Across the nose of a toy car runs one lit band that serves as both headlights and also as the window for an infrared obstacle sensor.

- It fills an opening in the shell about 55 mm wide, narrow in the middle, with a swept-back eye at each end. The opening is cut at 45° to the table, through a curved wall 1.6 mm thick. Behind the middle of its upper edge lies the bonnet, about 17 mm wide there and sunk 0.5 mm, which leaves 1.1 mm of wall. The outside must run flush.
- Below the middle, a separate nose panel 29 mm wide closes the shell, so there is no shell edge behind which to hold on there.
- A white 5 mm LED shines up from below into each end, 19.2 mm from the centre line.
- An infrared emitter and a receiver (940 nm) look forward, 13.3 mm from the centre line and 29 mm above the table. Each needs a clear view.
- The lamps should look broad and soft, not like points.
- The car will be dropped on its nose. 30,000 a year.

PC survives a fall on the nose better than acrylic and passes 940 nm. The band is injection moulded in clear resin with a frosted back, which softens the lamps.

The opening is cut at 45°, so the band is drawn from its mould and pushed into the shell along that same line. It comes from inside: a flange, 1.5 mm wide and 1 mm thick, lies behind the shell's wall and takes the glue. The band cannot be pulled out from outside, but a push inward rests on the glue, so the fall has to be tested. The flange is left out where the nose panel stands. A seam of 0.15 mm runs round the visible edge.

The outside is flush with the wings, the nose panel and the bonnet. The band follows the wings' surface, which alone would leave its upper edge 0.5 mm proud of the sunk bonnet for about 17 mm. So that stretch of the edge has a bevel, 0.5 mm deep at the seam and about 0.7 mm wide. It is open along the line of draw, and leaves the band 2.1 mm thick at the seam.

With the wall's 1.6 mm and the flange's 1 mm, the band is 2.6 mm thick. Two oval grooves in the back of each eye, 0.7 mm wide and 0.35 mm deep, spread the lamp's beam.

Frosting would scatter the infrared, so before each sensor lies a polished round window, 3.2 mm across and sunk 0.35 mm.

The model, in CadQuery:

```python
"""Headlight band. Built with z along BAND_PLANE's normal, the way it leaves its mould and goes into the shell.
Its origin lies on the car's centre line, 31 mm above the table. Until the last step all is drawn in the car's axes: nose to -y, left to +x, table at z = 0."""

import math
import cadquery as cq

RIBS = [(-20, 0), (-20, 15), (-20, 30), (-20, 42), (-20, 52), (-20, 63), (-20, 75), (-19, 86), (-13, 90), (-4, 90), (5, 90), (14, 90), (19, 96),
        (20, 108), (20, 122), (20, 138), (20, 158), (20, 180)]
SKIN = [
    [(34, 0), (33.5, 11), (32, 20), (29.5, 28.5), (26.5, 35), (20.5, 37.5), (13, 40.5)],
    [(35, 0), (34.5, 11), (33.5, 20), (30, 28), (27, 35), (21, 38), (13, 40.5)],
    [(38, 0), (37.5, 11), (36.5, 19.5), (32, 27.5), (28, 35), (21.5, 38.5), (13, 41)],
    [(41.5, 0), (40.5, 10.5), (40, 19.5), (35.5, 27), (29.5, 34.5), (22, 39), (13, 41.5)],
    [(42, 0), (41.5, 10), (41, 20), (38, 27.5), (31, 34), (22.5, 39.5), (13, 42)],
    [(39, 0), (38.5, 10), (38, 20), (37.5, 28.5), (31.5, 34), (23, 39.5), (13.5, 43)],
    [(35.5, 0), (35, 10), (34.5, 19.5), (34, 28.5), (31, 35), (23.5, 40), (14.5, 44.5)],
    [(33, 0), (32.5, 10), (32, 19), (31.5, 28), (29.5, 36), (24, 40), (15.5, 44)],
    [(31.5, 0), (31, 10), (30.5, 18.5), (30, 27.5), (28.5, 36), (24.5, 38), (15.5, 41)],
    [(32, 0), (31.5, 10), (31, 18), (30.5, 27), (29, 35), (24.5, 36), (15.5, 37.5)],
    [(33, 0), (32.5, 9.5), (31.5, 17.5), (31, 26.5), (29.5, 34), (24.5, 35), (15.5, 36)],
    [(33.5, 0), (32.5, 9.5), (31.5, 17.5), (31, 26), (29.5, 33.5), (25, 34.5), (16, 36)],
    [(34, 0), (33, 10), (32.5, 18), (32, 26), (30.5, 33.5), (26, 35), (16.5, 36.5)],
    [(36.5, 0), (36, 11), (35.5, 19.5), (34, 26.5), (32, 34.5), (27.5, 35.5), (16.5, 36.5)],
    [(40.5, 0), (40, 12), (39.5, 20.5), (36, 27), (32, 35), (29, 35.5), (16.5, 36)],
    [(40.5, 0), (40, 11.5), (39.5, 20), (35, 26), (30.5, 33), (28.5, 34), (16.5, 35)],
    [(37, 0), (36.5, 10.5), (35.5, 18.5), (33, 25), (30, 31.5), (27, 32.5), (16.5, 34)],
    [(35, 0), (34.5, 10), (33.5, 18), (32, 25), (30.5, 30.5), (26.5, 31.5), (16.5, 33.5)],
]
SKIN_TOP = (5, 46)  # where the ribs end, inside the canopy's opening
WALL = 1.6
PANEL_STEP = 0.5  # bonnet, doors and deck lie this far under the wings
SCOOP_DEPTH = 2.4
SCOOP_FRONT, SCOOP_REAR = (-15, 4), (19, 12)  # y over which the door's scoop deepens
SCOOP_SILL_SLOPE = -0.15
SCOOP_INSIDE = ((3, 16), (41, 27))
DECK_INSIDE = ((34, 40), (19, 12))  # y and x over which the inside follows the sunk deck, through which the shell is filled
BAND_PLANE = cq.Plane((0, -44, 31), (1, 0, 0), (0, -1, 1))  # the headlight band is drawn looking down on the nose at 45 degrees
BAND = [(3, -3), (10, -4.5), (17, -7), (21.5, -6), (25, -2), (27, 3), (27.5, 7.5), (26, 10.5), (22, 8.5), (16, 4.5), (9, 1), (3, 0.5)]
BAND_FLANGE, BAND_FLANGE_T = 1.5, 1
BAND_BEVEL = [(8.5, 33.3), (8.8, 36)]  # x and z of the cut that brings the band's upper edge down to the bonnet; its ends have draft
OPTIC_AT, OPTIC_TURN, OPTIC_W, OPTIC_DEPTH = (20.4, 0.8), 50, 0.7, 0.35  # two grooves inside each headlight spread its beam
OPTICS = [(6.4, 4), (4.4, 2.4)]  # their half axes
WINDOW_Y, WINDOW_D = -1.7, 3.2  # a polished window in the band's frosted back before each infrared eye
NOSE_PANEL_W = 29.4
SEAM = 0.15
IR_AT = (13.3, -37.4)


def mirrored(half):
    """A whole outline from its left half."""
    return half + [(-x, y) for x, y in reversed(half)]


def spline(points, steps, closed=False):
    """Points at even steps along the cubic B-spline of a control polygon."""
    spans = len(points) if closed else len(points) - 3
    points = [points[-1], *points, *points[:2]] if closed else points
    knots = list(range(-3, spans + 4)) if closed else [0] * 3 + list(range(spans + 1)) + [spans] * 3
    curve = []
    for step in range(spans * steps + (not closed)):
        t, k = step / steps, min(step // steps, spans - 1)
        d = points[k:k + 4]
        for r in (1, 2, 3):
            d = [d[i] + (d[i + 1] - d[i]) * ((t - knots[k + i + r]) / (knots[k + i + 4] - knots[k + i + r])) for i in range(4 - r)]
        curve.append(d[0])
    return curve


def surface(net, across, up, depth, closed=False):
    """Rows of points that lie depth(point) under the smooth surface of a control net."""
    rows = [spline(list(row), across, closed) for row in zip(*(spline(rib, up) for rib in net))]
    near = lambda k, count, ring=False: ((k - 1) % count, (k + 1) % count) if ring else (max(k - 1, 0), min(k + 1, count - 1))
    sunk = []
    for i, row in enumerate(rows):
        below, above = near(i, len(rows))
        sunk.append([])
        for j, point in enumerate(row):
            before, after = near(j, len(row), closed)
            sunk[i].append(point - (row[after] - row[before]).cross(rows[above][j] - rows[below][j]).normalized() * depth(point))
    return sunk


def hull(ribs, depth, up):
    """The solid whose two mirrored sides run through all ribs, flat above and below."""
    half = [[cq.Vector(r * math.sin(math.radians(a)), y - r * math.cos(math.radians(a)), z) for r, z in rib] for (y, a), rib in zip(RIBS, ribs)]
    rings = surface(half + [[cq.Vector(-p.x, p.y, p.z) for p in rib] for rib in half[-2:0:-1]], 3, up, depth, closed=True)
    for k, level in ((0, min), (-1, max)):
        z = level(p.z for p in rings[k])
        rings[k] = [cq.Vector(p.x, p.y, z) for p in rings[k]]
    left = cq.Face.makeSplineApprox([ring[:len(ring) // 2 + 1] for ring in rings], tol=0.02, minDeg=3)
    ends = [cq.Face.makeFromWires(cq.Wire.assembleEdges([edge, edge.mirror("YZ")])) for edge in left.Edges() if edge.Center().x > 1]
    return cq.Workplane(obj=cq.Solid.makeSolid(cq.Shell.makeShell([left, left.mirror("YZ"), *ends])))


def ramp(value, start, end):
    t = min(max((value - start) / (end - start), 0), 1)
    return t * t * (3 - 2 * t)


def scoop(p, sill, shoulder):
    """How deep the door is hollowed at a point of the skin."""
    return SCOOP_DEPTH * ramp(p.y, *SCOOP_FRONT) * ramp(p.y, *SCOOP_REAR) * ramp(p.z - SCOOP_SILL_SLOPE * p.y, *sill) * ramp(p.z, *shoulder)


def skin(depth=0):
    """The car's upper body, or what lies depth under its surface."""
    return hull([rib + [SKIN_TOP] for rib in SKIN], lambda p: depth, 5)


def room(depth=WALL):
    """The inside of the upper body."""
    deck = lambda p: PANEL_STEP * ramp(p.y, *DECK_INSIDE[0]) * ramp(abs(p.x), *DECK_INSIDE[1])
    return hull([rib + [SKIN_TOP] for rib in SKIN], lambda p: depth + scoop(p, *SCOOP_INSIDE) + deck(p), 5)


def outline(points, grow=0, z=0):
    """The smooth closed curve inside an anticlockwise control polygon, grown outward."""
    corners = [cq.Vector(x, y, z) for x, y in points]
    normals = [(b - a).normalized().cross(cq.Vector(0, 0, 1)) for a, b in zip(corners[-1:] + corners, corners)]
    grown = [p + (m + n) * (grow / (1 + m.dot(n))) for p, m, n in zip(corners, normals, normals[1:] + normals[:1])]
    return cq.Wire.assembleEdges(
        [cq.Edge.makeBezier([(a + b) * 0.5, b, (b + c) * 0.5]) for a, b, c in zip(grown[-1:] + grown, grown, grown[1:] + grown[:1])])


def band_prism(grow):
    prism = cq.Solid.extrudeLinear(outline(mirrored(BAND), grow, -12), [], cq.Vector(0, 0, 40))
    return cq.Workplane(obj=prism.moved(cq.Location(BAND_PLANE)))


def nose_prism(grow):
    """The gap in the shell under the headlight band, which the nose panel fills."""
    return (
        cq.Workplane(BAND_PLANE)
        .workplane(offset=-12)
        .polyline(mirrored([(NOSE_PANEL_W / 2 + grow + 0.3, -26), (NOSE_PANEL_W / 2 + grow - 0.2, -1.5)]))
        .close()
        .extrude(40)
    )


flange = band_prism(BAND_FLANGE).cut(nose_prism(0.4)).intersect(room())

optics = cq.Workplane(BAND_PLANE).workplane(offset=-12).moveTo(IR_AT[0], WINDOW_Y).circle(WINDOW_D / 2).extrude(20)
for a, b in OPTICS:
    groove = (
        cq.Workplane(BAND_PLANE)
        .workplane(offset=-12)
        .moveTo(*OPTIC_AT)
        .ellipse(a, b, OPTIC_TURN)
        .ellipse(a - OPTIC_W, b - OPTIC_W, OPTIC_TURN)
        .extrude(20)
    )
    optics = optics.union(groove)
optics = optics.mirror("YZ", union=True).intersect(room(WALL + BAND_FLANGE_T - OPTIC_DEPTH))

# it stops at the bonnet's surface
bevel = cq.Workplane("XZ").workplane(offset=44).polyline(mirrored(BAND_BEVEL)).close().extrude(5).cut(skin(PANEL_STEP))

band = (
    skin()
    .intersect(band_prism(-SEAM))
    .union(flange)
    .cut(room(WALL + BAND_FLANGE_T))
    .cut(optics)
    .cut(bevel)
)

result = cq.Workplane(obj=band.val().moved(cq.Location(BAND_PLANE).inverse))
```
